Two people's hands or one person's pair must be able to carry an empty 23 kg water bath by recessed grips, one in each side wall, so each takes 23 x 9.81 / 2 = 113 N upward, say 115 N. The grip goes into a 139 x 31 mm opening in 1.5 mm sheet, about 1.65 mm thick with its coat, and is fitted from outside; 28 mm are free behind the wall's outer face. It must cover the raw edge of the opening and keep splashes out of the housing, and 2,000 are needed a year.

A closed pocket gives the fingers a hold and keeps water out in one piece. Injection-moulded ABS is tough enough for it and flexible enough to snap in, and 2,000 a year justify the mould.

The mouth is 134.8 x 26.8 mm, wide enough for a whole hand, and the pocket is 24 mm deep. Walls and floor are about 2 mm thick and taper by 2° for release. A flange of 148 x 38 mm covers the opening's edge by 3.5 mm or more.

The lift presses the pocket's upper wall against the edge of the sheet, so the snaps don't carry the weight. They do resist tipping. With the fingertips at the floor, 22 mm behind the sheet's face, the upper barb is pulled with at most 115 x 22 / 31 = 82 N. The barbs are therefore 70 mm long, one above and one below, and hook 0.7 mm behind the sheet. They sit 1.85 mm behind the flange, which leaves 0.2 mm for the coated wall. Each needs a slide in the mould.

CAD program (build123d, mm):

```python
"""Pocket handle."""

from build123d import *

T = 1.5
POCKET_L = 139
POCKET_H = 31
BARB_L = 70
CUT = Mode.SUBTRACT


def both(*half):
    """A symmetric line from its right half."""
    return [*half, *[(-u, v) for u, v in reversed(half)]]


with BuildPart() as handle:
    with BuildSketch():
        RectangleRounded(POCKET_L + 9, POCKET_H + 7, 2)
    extrude(amount=2, taper=2)
    with BuildSketch():
        RectangleRounded(POCKET_L - 0.4, POCKET_H - 0.4, 4)
    extrude(amount=-24, taper=2)
    with BuildSketch(Plane.XY.offset(2)):
        RectangleRounded(POCKET_L - 4.2, POCKET_H - 4.2, 2)
    extrude(amount=-24, taper=2, mode=CUT)
    with BuildSketch(Plane.YZ):  # snap barbs, with room for the sheet's coat
        Polygon(*both((POCKET_H / 2 - 0.6, -6), (POCKET_H / 2 + 0.7, -T - 0.85), (POCKET_H / 2 + 0.7, -T - 0.35)), align=None)
        Rectangle(POCKET_H - 2, 20, mode=CUT)
    extrude(amount=BARB_L / 2, both=True)

result = handle.part
```
